- Front of a pipetting head; it frames and holds the touch screen.
- Datum: centre line, bottom edge, and the seam with the cover behind.
- Cover: outside 190 x 200 mm, wall 1.5 mm, corners 15 mm radius on top, 4.5 below.
- Screen: 165 x 100 x 8 mm, centre at height 133, 156 x 88 mm to be seen. Its electronics stand 11 mm out behind.
- Two straps, 120 mm long, press the screen forward through pads 2 mm thick: M4 screws at x = ±68, heights 78 and 188.
- Four spacers with 6 mm M4 studs at x = ±88.5, heights 14 and 174, hold the bezel from behind.
- Pump: 3 mm behind the seam. Its lower block, 112 mm wide and up to height 24, is 1 mm behind the seam. Its moving plates, up to 144 mm wide, run 2 mm behind the seam at heights 36 to 92, below the screen's electronics.
- Fingers press on the screen; ethanol wipes.
- 150 a year.

No screw may show in front, and the screen loads from behind, so I mill the bezel as a deep frame from one aluminium block. At this volume a mould would not pay.

It is 32 mm deep. From behind, a hollow 167 mm wide goes in to 13 mm from the face. In its floor a seat of 165.6 x 100.6 mm takes screen and pads and leaves 3 mm of face. The 156 x 88 mm window covers the screen's edge on all sides. Behind the screen's electronics 13 mm stay free to the pump.

The side walls are 11.5 mm thick because the spacers' M4 threads run in them. The strap threads are 9 mm deep and stop 4 mm short of the face.

The two outlines are lined up by hand as the spacers are screwed tight; the 2 mm lip, with 0.8 mm of play in the cover, is too loose for that and only backs the seam. I leave it out over the lowest 8 mm, where it would run 1 mm into the pump's block.

The model, in FreeCAD:

```python
"""Bezel, drawn lying on its back: x from the centre line, y from the bottom edge (the height when it stands), z from the seam to the face.

SCREEN_Z and the heights in STAYS count from the bench, where the bottom edge is at HEAD_Z.
"""

import FreeCAD as App
import Part
from FreeCAD import Vector


def grid(xs, ys):
    return [(x, y) for y in ys for x in xs]


def row(count, pitch, middle=0):
    return [middle + (k - (count - 1) / 2) * pitch for k in range(count)]


TAPPED = {2.5: 8, 3: 10, 4: 12, 5: 17}  # depth of blind holes
SHEET = 1.5
COVER_FIT = 0.8
HEAD_W, HEAD_H, HEAD_Z, HEAD_R, HEAD_LOW_R = 190, 200, 302, 15, 4.5
HEAD_FRONT = -71
HEAD_SEAM = -39
BEZEL_LIP = 2
BEZEL_EDGE = 1.2
BEZEL_FLOOR = 13
WINDOW, SCREEN, SCREEN_T, SCREEN_Z = (156, 88), (165, 100), 8, 435
STRAP_XS = row(2, 136)
STRAP_PITCH = 110
PAD_T = 2
STRAP_BOLTS = grid(STRAP_XS, row(2, STRAP_PITCH, SCREEN_Z))
STAYS = grid(row(2, 177), (316, 476))


def slab(xs, ys, zs, r, low_r=None):
    """A block between two x, two y and two heights; low_r is for the corners at the low y."""
    block = Part.makeBox(xs[1] - xs[0], ys[1] - ys[0], zs[1] - zs[0], Vector(xs[0], ys[0], zs[0]))
    half = (zs[0] + zs[1]) / 2
    for y, radius in ((ys[0], r if low_r is None else low_r), (ys[1], r)):
        if radius:
            corners = [e for e in block.Edges
                       if abs(e.CenterOfMass.y - y) < 1e-3 and abs(e.CenterOfMass.z - half) < 1e-3]
            block = block.makeFillet(radius, corners)
    return block


def about(size, middle=0):
    return row(2, size, middle)


def drill(points, z, d, depth=None):
    """Holes going up from a face that looks down; without a depth they are blind threads."""
    return [Part.makeCylinder(d / 2, depth or TAPPED[d], Vector(x, y, z)) for x, y in points]


def above(z0, points):
    """Points of a standing plate, with their heights counted from its own origin."""
    return [(u, z - z0) for u, z in points]


depth, middle = HEAD_SEAM - HEAD_FRONT, SCREEN_Z - HEAD_Z
floor = depth - BEZEL_FLOOR

bezel = slab(about(HEAD_W), (0, HEAD_H), (0, depth), HEAD_R, HEAD_LOW_R)
bezel = bezel.makeChamfer(BEZEL_EDGE, [e for e in bezel.Edges if e.CenterOfMass.z > depth - 1e-3])

# the lip inside the cover is left out at the bottom, clear of the cylinder block's front
inset = SHEET + COVER_FIT
lip = slab(about(HEAD_W - 2 * inset), (8, HEAD_H - inset), (-BEZEL_LIP, 0), HEAD_R - inset, 0)
bezel = bezel.fuse(lip).removeSplitter()

pockets = [
    slab(about(SCREEN[0] + 2), (6, HEAD_H - 6), (-BEZEL_LIP, floor), 8.5),
    slab(about(SCREEN[0] + 0.6), about(SCREEN[1] + 0.6, middle), (floor, floor + PAD_T + SCREEN_T), 4.3),
    slab(about(WINDOW[0]), about(WINDOW[1], middle), (floor, depth), 4.1),  # corner radius
]
holes = drill(above(HEAD_Z, STRAP_BOLTS), floor, 4, 9)
holes += drill(above(HEAD_Z, STAYS), -BEZEL_LIP, 4)
for tool in pockets + holes:
    bezel = bezel.cut(tool)

result = bezel.removeSplitter()
Part.show(result)
```
